On the drive screw of a linear slide, a locknut 16 mm across has to clamp the inner rings of a bearing pair, but its face is too wide: it would run only 0.3 mm from the seal that starts where the first inner ring ends, at 11.9 mm diameter. A spacer is needed between them, turning with the screw at up to 3,000 rpm and passing on 510 N of peak thrust as well as the clamp force. It sits on an 8 mm journal whose M8 x 1 thread stops 0.5 mm short of the ring's face, inside a fixed 18 mm bore that reaches 3 mm from that face. Indoors, greased bearings, 1,000 pieces a year.

The outside must stay within the inner ring's 11.9 mm, so I turn the spacer to 11.5 mm. It then touches the bearing's inner ring but not its seal.

Its length decides whether the nut can tighten at all. The thread ends 0.5 mm from the ring; a spacer 2 mm long puts the nut's face 1.5 mm before the end of the thread, so the nut clamps before it runs out of turns. It also stands the nut 2.3 mm off the seal, which lies 0.3 mm behind the ring's face.

The bore is 8.1 mm, enough to slide over the thread, with a 0.3 mm lead-in at one end. What matters most is that the two faces are parallel, since a wedge would bend the screw as the nut tightens. They are ground after turning. C45 is ample: even with 3 kN of clamp force added to the 510 N, the 44 mm² left at the chamfered face sees 80 MPa.

The part in CadQuery (millimetres):

```python
"""Collar: x runs along the screw, from the locknut's face at 0 to the bearing ring's face, where the lead-in is."""

import cadquery as cq

EDGE = 0.3  # chamfer on small fits
COLLAR_L, RING_OD, RING_BORE = 2, 11.5, 8.1

collar = (
    cq.Workplane("YZ")
    .circle(RING_OD / 2)
    .circle(RING_BORE / 2)
    .extrude(COLLAR_L)
    .faces(">X")
    .edges(cq.selectors.RadiusNthSelector(0))
    .chamfer(EDGE)
)

result = collar
```
